A ball wheel of 74 mm diameter consists of two hollow halves that spin on a cross axle, with a 7 mm gap between them. Design the piece that fills this gap and keeps dirt and fingers out.

Sizes from the ball's centre:
- It sits on the cross axle's hub, 18 mm across and 14 mm long, and turns with it.
- The main shaft crosses that hub at right angles. It is 9.8 mm thick out to 28.5 mm and 6 mm beyond. On one side a collar, 11.5 mm across, lies 9 to 12 mm out. The shaft goes in last, from one side.
- The halves' edges are 36.8 mm from the centre; they carry the load, and this piece must never touch a flat floor.
- Room inside each half: 29 mm across, up to 8 mm from the middle plane.
- It must not rub on the halves.
- Quantity: 20 a year. Keep it light.

The piece carries no wheel load, so a thin turned disc with a hub is enough. Acetal is light, turns cleanly and does no harm if a half brushes it.

The disc is 4 mm thick in the 7 mm gap, which leaves 1.5 mm on each side. At 72.5 mm across, its edge lies about 0.6 mm inside the halves' edges, so those touch a flat floor first.

The hub is 26 mm across and 15 mm long, inside the 29 mm by 16 mm room, with an 18.05 mm bore for the axle's hub. The main shaft is thicker than the disc, so two 12 mm slots run from the rim to the hub and leave 1.1 mm on each side of its 9.8 mm part. Beside its 6 mm ends, at the rim, they leave 3 mm: too narrow for a finger, but finer grit can still get in there, so the piece as drawn doesn't keep dirt out. Once the shaft is in, and before the halves go on, these gaps must be filled with neutral-cure silicone, flush with the disc's faces and rim. Grit under 1.5 mm can still pass between the disc and the halves, since the disc must not rub on them.

An 11.7 mm cross hole through the hub lets the shaft in and takes its 11.5 mm collar. The shaft then keeps the carrier from turning on the axle or sliding along it, without another fastener.

The model, in CadQuery:

```python
"""Ball carrier."""

import cadquery as cq

SHAFT_COLLAR_D = 11.5
CROSS_HUB_D = 18
CARRIER_D, CARRIER_T, CARRIER_HUB_D, CARRIER_HUB_L = 72.5, 4, 26, 15
SIDES = (-1, 1)

CARRIER_BORE = CROSS_HUB_D + 0.05
CARRIER_SLOT = 12

slots = (
    cq.Workplane("XY")
    .pushPoints([(s * CARRIER_D / 2, 0) for s in SIDES])
    .slot2D(CARRIER_D - CARRIER_HUB_D - 1, CARRIER_SLOT)
    .extrude(CARRIER_T, both=True)
)
shaft_hole = (
    cq.Workplane("YZ")
    .circle((SHAFT_COLLAR_D + 0.2) / 2)
    .extrude((CARRIER_HUB_D + CARRIER_SLOT) / 2, both=True)
)

result = (
    cq.Workplane("XY")
    .cylinder(CARRIER_T, CARRIER_D / 2)
    .union(cq.Workplane("XY").cylinder(CARRIER_HUB_L, CARRIER_HUB_D / 2))
    .faces(">Z")
    .workplane(origin=(0, 0, 0))
    .hole(CARRIER_BORE)
    .cut(slots)
    .cut(shaft_hole)
)
```
